- Slides along a picker's beam and guides its vertical arm.
- Datum: x along the beam, z from the guide shafts' plane.
- Two 16 mm shafts at y = ±80, four bushings 28 × 37 mm; rails' inner faces at y = ±104.
- Arm tube: 20 mm, at x = 0, y = −24, two bushings 32 × 42 mm.
- Vertical cylinder at x = 0, y = 18, let in from above. Its 10 mm flange rests at z = −19, with two M5 screws on a 22 mm radius. Under the flange sits the cylinder's nose nut, 27 mm across flats, and the nose ends at z = −31; an 18 mm coupling passes below.
- Two M14x1.5 absorbers at x = 31, y = −3, one up, one down.
- Kick rod: M8, on the middle line, toward −x.
- Lock cylinder on the −x side: pin at y = 18, z = −87, two M4 screws 36 apart.
- Valve carrier: M6 at x = −41, y = ±38, z = 34.
- Pointer for the rail's scale: M5 from below at x = 4, y = −56, z = −54.
- Bushings kept in by 15 mm washers on M5 screws at y = ±60.5, z = 0, at both ends of the deck, and by a bent 2 mm keeper under the arm's lower bushing, on two M4 screws from the −y side at x = ±10, z = −132.
- The raised wrist stops at z = −147.
- Side pull: 50 N, 940 mm below the shafts.
- 400 a year.

A pull far below the beam tries to tip the arm in its guides, so the tube's bushings should stand well apart. The boss that holds them runs from z = 34 down to −143, 4 mm short of the raised wrist. The bushings' middles are 104 mm apart, and the lower one takes 50 × 922 / 104 = 443 N.

Crossing bores, a tall boss and a flat deck make a wasteful block to mill, so it is sand cast in A356 and bored. The mould parts at the shafts' plane, and the boss narrows by 1° above and below.

The deck is 18 mm thick and 103 mm long. Barrels of 40 mm leave 6 mm of wall round the shaft bushings. A pocket open at the top, with a bay toward −x for the fitting, takes the cylinder with its flange and lower fitting already mounted. A rib beside the boss carries both absorbers on one line.

CAD program (build123d, mm):

```python
"""Carriage."""

import math
from collections import namedtuple
from functools import cache
from build123d import *

X, Y, Z = Vector(1, 0, 0), Vector(0, 1, 0), Vector(0, 0, 1)
COARSE = {3: 0.5, 4: 0.7, 5: 0.8, 6: 1, 8: 1.25, 10: 1.5, 12: 1.75, 16: 2}  # ISO 261
EDGE = 0.5
BLEND = 2.5  # where bosses meet a casting
Bore = namedtuple("Bore", "kind at way d depth through pitch head")


def drilled(at, way, d, depth, through=True, head=None):
    """head: (diameter, depth) of a counterbore, or (diameter, 0) for a countersink."""
    return Bore("drill", Vector(at), Vector(way).normalized(), d, depth, through, 0, head)


def tapped(at, way, d, depth, through=False, pitch=None):
    return Bore("tap", Vector(at), Vector(way).normalized(), d, depth, through, pitch or COARSE[d], None)


def fitted(at, way, d, depth, through=True):
    """An H7 hole, reamed or bored."""
    return Bore("fit", Vector(at), Vector(way).normalized(), d, depth, through, 0, None)


def polar(radius, degrees, z=0):
    return Vector(radius * math.cos(math.radians(degrees)), radius * math.sin(math.radians(degrees)), z)


GUIDE_D = 16
GUIDE_Y = 80
TUBE_Y, RAM_Y, ABSORBER = -24, 18, (31, -3)
DECK_X, DECK_T, BARREL_R, JOINT_BOSS_R = (-57, 46), 9, 20, 13
BOSS_X, BOSS_Y, BOSS_Z, BOSS_ROUND, RIB_R = 23, (-48, 41), (-143, 34), 9, 14
RAM_SEAT_Z, PORT_WINDOW = -9, (-50, 20)
MOUNT_T, MOUNT_R, MOUNT_EAR, MOUNT_LUG, NOSE_ROOM = 10, 16.5, 6.5, (24, -38), (33, -32)  # lug and room for the nut: diameter, down to z
MOUNT_Z, MOUNT_SCREWS = RAM_SEAT_Z - MOUNT_T, [polar(22, a) for a in (45, 225)]
MOUNT_TAPS = [tapped(p + Vector(0, RAM_Y, MOUNT_Z), -Z, 5, 12) for p in MOUNT_SCREWS]
LOCK_FACE, KEEPER_FACE, RIB_STEP, RIB_SEAT_D = -19.5, -44, 15, 33
PLATE_POSTS, POST_D = [(-41, s * 38) for s in (-1, 1)], 18
POINTER_POST, POINTER_Z = (4, -56), -54
KICK_BUSH, DROP_BUSH, DROP_SEAT = (GUIDE_D, 28, 37), (20, 32, 42), 146  # LM16UU and LM20UU
LOCK_Z = -87
LOCK_SCREW_PITCH = 36
KEEPER_SCREWS = [(s * 10, BOSS_Z[0] + 11) for s in (-1, 1)]
BUSH_KEEPS = [tapped((x, s * (GUIDE_Y - 19.5), 0), way, 5, 12) for x, way in zip(DECK_X, (X, -X)) for s in (-1, 1)]
POST_TAPS = [tapped((x, y, BOSS_Z[1]), -Z, 6, 14) for x, y in PLATE_POSTS]
LOCK_TAPS = [tapped((LOCK_FACE, RAM_Y, LOCK_Z + s * LOCK_SCREW_PITCH / 2), X, 4, 11, through=True) for s in (-1, 1)]
ABSORBER_TAPS = [tapped((*ABSORBER, BOSS_Z[1]), -Z, 14, 24, pitch=1.5), tapped((*ABSORBER, BOSS_Z[0] + RIB_STEP), Z, 14, 66, pitch=1.5)]
CARRIAGE_HOLES = [fitted((0, TUBE_Y, BOSS_Z[0]), Z, DROP_BUSH[1], DROP_SEAT, through=False), drilled((0, TUBE_Y, BOSS_Z[1]), -Z, 22, BOSS_Z[1] - BOSS_Z[0] - DROP_SEAT),
                  *[fitted((DECK_X[0], s * GUIDE_Y, 0), X, KICK_BUSH[1], DECK_X[1] - DECK_X[0]) for s in (-1, 1)],
                  drilled((0, RAM_Y, BOSS_Z[0]), Z, 20.5, NOSE_ROOM[1] - BOSS_Z[0]),
                  tapped((DECK_X[0], 0, 0), X, 8, 14), *ABSORBER_TAPS, *BUSH_KEEPS, *POST_TAPS,
                  fitted((LOCK_FACE, RAM_Y, LOCK_Z), X, 10, 11)]
CARRIAGE_TAPS = [*LOCK_TAPS, *MOUNT_TAPS, tapped((*POINTER_POST, POINTER_Z), Z, 5, 12), *[tapped((x, KEEPER_FACE, z), Y, 4, 13, through=True) for x, z in KEEPER_SCREWS]]
SHEET = 2
KEEPER_H = 19
DRAFT = 1.5
LEAN = math.tan(math.radians(DRAFT))


def block(x, y, z, mode=Mode.ADD):
    with Locations((sum(x) / 2, sum(y) / 2, sum(z) / 2)):
        Box(abs(x[1] - x[0]), abs(y[1] - y[0]), abs(z[1] - z[0]), mode=mode)


def rod(at, way, d, length, mode=Mode.ADD):
    with Locations(Plane(at, z_dir=way)):
        Cylinder(d / 2, length, align=(Align.CENTER, Align.CENTER, Align.MIN), mode=mode)


def core_d(hole):
    return round(hole.d - hole.pitch + 0.001, 1)


def core_depth(hole):
    return hole.depth + (0 if hole.through else 3 * hole.pitch)


def cut_holes(holes):
    cutters = []
    for h in holes:
        r, tip = h.d / 2, core_d(h) / 2
        if h.head:
            mouth = [(h.head[0] / 2, -0.3), (h.head[0] / 2, h.head[1]), (r, h.head[1] or h.head[0] / 2 - r)]
        else:
            mouth = [(r + EDGE, -0.3), (r + EDGE, 0), (r, EDGE)] if h.kind == "fit" and h.d >= 8 else [(r, -0.3)]
        if h.through or h.kind == "fit":
            floor = [(r, h.depth + 0.3 * h.through), (0, h.depth + 0.3 * h.through)]
        else:
            floor = [(r, h.depth), *([(tip, h.depth), (tip, core_depth(h))] if h.pitch else []), (0, core_depth(h) + 0.36 * tip)]
        half = Face(Wire.make_polygon([(x, 0, z) for x, z in [(0, -0.3), *mouth, *floor]]))
        cutters.append(Plane(h.at, z_dir=h.way).location * Solid.revolve(half, 360, Axis.Z))
    for cutter in cutters:
        add(cutter, mode=Mode.SUBTRACT)


def rounded(corners):
    """A face from (u, v, corner radius) points."""
    with BuildSketch() as face:
        Polygon(*[c[:2] for c in corners], align=None)
        for u, v, radius in corners:
            if radius:
                fillet(face.vertices().sort_by_distance((u, v, 0))[0], radius)
    return face.sketch if face.sketch.faces()[0].normal_at().Z > 0 else Sketch([-face.sketch.faces()[0]])


def pad(plane, shape, amount, mode=Mode.ADD, **more):
    """Extrudes a flat shape from a plane."""
    extrude(plane.location * shape, amount, dir=plane.z_dir, mode=mode, **more)


def across_x(x):
    """The plane on which (y, z) outlines are drawn."""
    return Plane.YZ.offset(x)


def belt(circles):
    """The outline of a belt round circles (x, y, radius), given anticlockwise."""
    runs = []
    for (ax, ay, ar), (bx, by, br) in zip(circles, circles[1:] + circles[:1]):
        out = polar(1, math.degrees(math.atan2(by - ay, bx - ax) - math.acos((ar - br) / math.hypot(bx - ax, by - ay))))
        runs.append((Vector(ax, ay) + out * ar, Vector(bx, by) + out * br))
    with BuildSketch() as face:
        with BuildLine():
            for (a, b), (c, _) in zip(runs, runs[1:] + runs[:1]):
                Line(a, b)
                TangentArc(b, c, tangent=b - a)
        make_face()
    return face.sketch


def pad_outline(width, height):
    with BuildSketch() as face:
        SlotOverall(width, height) if width > height else Circle(width / 2)
    return face.sketch


def boss_outline(z):
    """The guide boss at height z: it narrows by 1 degree from the parting."""
    less = abs(z) * math.tan(math.radians(1))
    x, near, far, rib, corner = BOSS_X - less, BOSS_Y[0] + less, BOSS_Y[1] - less, RIB_R - less, BOSS_ROUND - less
    tip, (low, high) = ABSORBER[0] + rib, (ABSORBER[1] - rib, ABSORBER[1] + rib)
    return Pos(0, 0, z) * rounded([(-x, near, corner), (x, near, corner), (x, low, 4 + less), (tip, low, rib - 1), (tip, high, rib - 1), (x, high, 4 + less), (x, far, corner), (-x, far, corner)])


@cache
def carriage_casting(stock=0):
    """The carriage as it is cast, parted at z = 0, with stock on its machined faces."""
    front, back = DECK_X[0] - stock, DECK_X[1] + stock
    with BuildPart() as casting:
        with BuildSketch(across_x(front - 10)) as deck:
            Rectangle(2 * GUIDE_Y, 2 * DECK_T)
            with Locations((-GUIDE_Y, 0), (GUIDE_Y, 0)):
                Circle(BARREL_R)
            Circle(JOINT_BOSS_R)
            fillet([v for v in deck.vertices() if abs(v.Y) > 1], 5)
        extrude(amount=back - front + 20)
        loft([boss_outline(z) for z in (BOSS_Z[0] - stock, 0, BOSS_Z[1] + stock)], ruled=True)
        fillet(casting.edges(Select.NEW), BLEND)
        for x, y in PLATE_POSTS:
            pad(Plane.XY, Pos(x, y) * pad_outline(POST_D + 3, POST_D + 3), BOSS_Z[1] + stock, taper=2)
            fillet(casting.edges(Select.NEW), BLEND)
        for p in MOUNT_SCREWS:
            loft([Pos(p.X, RAM_Y + p.Y, z) * pad_outline(d, d) for z in (MOUNT_LUG[1], 0, BOSS_Z[1] + stock) for d in [MOUNT_LUG[0] + 2 - 2 * abs(z) * LEAN]], ruled=True)
            fillet([e for e in casting.edges(Select.NEW) if e.bounding_box().min.Z < BOSS_Z[1] - 1], BLEND)
        pad(Plane((POINTER_POST[0], POINTER_POST[1] + 10, 0), Y, -Z), pad_outline(POST_D + 23, POST_D + 3), -POINTER_Z, taper=2)
        block((front, back), (-200, 200), (-200, 200), Mode.INTERSECT)
    return casting.part


def mount_outline(more=0):
    waist = (0, 0, MOUNT_R + more)
    with BuildSketch() as face:
        add(belt([circle for p in MOUNT_SCREWS for circle in (waist, (p.X, p.Y, MOUNT_EAR + more))]))
    return face.sketch


def ram_pocket():
    with BuildSketch() as pocket:
        with Locations((0, RAM_Y)):
            add(mount_outline(1))
            with Locations((PORT_WINDOW[0] / 2, 0)):
                SlotOverall(-PORT_WINDOW[0], PORT_WINDOW[1])
    return pocket.sketch


CARRIAGE_FLATS = {"lock": ((-26, LOCK_FACE), (-50, 50), (LOCK_Z - 28, LOCK_Z + 28)),
                  "keeper": ((-30, 30), (-50, KEEPER_FACE), (BOSS_Z[0] - 9, BOSS_Z[0] + KEEPER_H + 4)),
                  "bend": ((-30, 30), (-50, KEEPER_FACE + SHEET), (BOSS_Z[0] - 9, BOSS_Z[0] + SHEET))}

with BuildPart() as carriage:
    add(carriage_casting())
    pad(Plane.XY.offset(MOUNT_Z), ram_pocket(), BOSS_Z[1] - MOUNT_Z, Mode.SUBTRACT)
    rod((0, RAM_Y, NOSE_ROOM[1]), Z, NOSE_ROOM[0], MOUNT_Z - NOSE_ROOM[1], Mode.SUBTRACT)
    rod((*ABSORBER, BOSS_Z[0]), Z, RIB_SEAT_D, RIB_STEP, Mode.SUBTRACT)
    for flat in CARRIAGE_FLATS.values():
        block(*flat, Mode.SUBTRACT)
    cut_holes(CARRIAGE_HOLES + CARRIAGE_TAPS)

result = carriage.part
```
